- Carries the ceramic ferrule of a spring-loaded fibre plug, and leads the fibre into it. Datum: the wall that its front face rests on; distances run backward.
- Ferrule: 2.499 mm across, rear end at 2.4 mm, held for life.
- Pocket in the plug: a hexagon 4.2 mm over flats, cut to 4.6 mm at its corners. The holder must float sideways in it but not turn.
- A metal cup with a 3.4 mm mouth at 4.0 mm must stop the holder after 0.8 mm of travel.
- Spring: 3.2 mm outside, 2.2 mm inside, from 3.2 to 9.2 mm at rest; up to 11.5 N.
- Behind the spring is a bore with a 2.55 mm funnel. The holder must always reach into it.
- Buffered fibre: 0.9 mm, fed in from behind and bonded.
- 400,000 a year, indoors.

This is a short hexagon with a long hollow stem, so I cold-head it from C260 brass, which forms well. Drilling and boring in one chucking keep the socket and the fibre's bore on one axis. Nickel plating protects it.

The flange is 4.0 mm over flats, for 0.1 mm of float a side. Its corners are rounded to 4.4 mm, still more than the pocket's 4.2 mm, so it can't turn. It is 3.2 mm long, which leaves the 0.8 mm of travel before the cup.

The socket is 2.479 mm across and 2.4 mm deep: a 0.02 mm press on the ferrule, with a small lead-in. A 2.1 mm boss centres the spring.

The stem, 1.8 mm outside with a 1.0 mm bore, keeps the fibre away from the coils. At 9.8 mm overall it stands 0.6 mm in the rear bore even at rest. A funnel opening to 1.4 mm leads the buffer in.

The part in OpenSCAD (millimetres):

```openscad
// Ferrule holder. Socket for the ferrule, hexagon flange, boss for the spring and stem for the buffer

$fn = 96;
eps = 0.01;

CATCH_Z = 5;
FERRULE_D = 2.499;
FERRULE_L = 10.5;
TIP_Z = CATCH_Z - 7.3;  // the ferrule's tip; this and FLANGE_Z are measured from the plug's front
EDGE = 0.1;  // broken edges

// a hexagon with round corners
FLANGE_Z = 5.8;
FLANGE_AF = 4;
FLANGE_D = 4.4;
FLANGE_L = 3.2;

// press fit on the ferrule
SOCKET_D = FERRULE_D - 0.02;
SOCKET_L = TIP_Z + FERRULE_L - FLANGE_Z;

BOSS_D = 2.1;
BOSS_END = 4.4;
STEM_D = 1.8;
STEM_BORE = 1;
HOLDER_L = 9.8;

HOLDER_OUTSIDE = [
    [FLANGE_AF, 0],
    [FLANGE_D, 0.3],
    [FLANGE_D, FLANGE_L],
    [BOSS_D, FLANGE_L],
    [BOSS_D, BOSS_END],
    [STEM_D, BOSS_END + 0.4],
    [STEM_D, HOLDER_L]
];
// leads the buffer in
HOLDER_FUNNEL = [
    [1.4, HOLDER_L],
    [STEM_BORE, HOLDER_L - 0.35]
];
HOLDER_SOCKET = [
    [STEM_BORE, SOCKET_L],
    [SOCKET_D, SOCKET_L],
    [SOCKET_D, 2 * EDGE],
    [SOCKET_D + 2 * EDGE, 0]
];

// The solid of a [diameter, z] outline about z.
module turned(profile) {
    rotate_extrude()
        polygon([for (p = profile) [p[0] / 2, p[1]]]);
}

module hexagon() {
    translate([0, 0, -eps])
        cylinder(d = FLANGE_AF / cos(30), h = HOLDER_L + 2 * eps, $fn = 6);
}

module holder() {
    intersection() {
        turned(concat(HOLDER_OUTSIDE, HOLDER_FUNNEL, HOLDER_SOCKET));
        hexagon();
    }
}

holder();
```
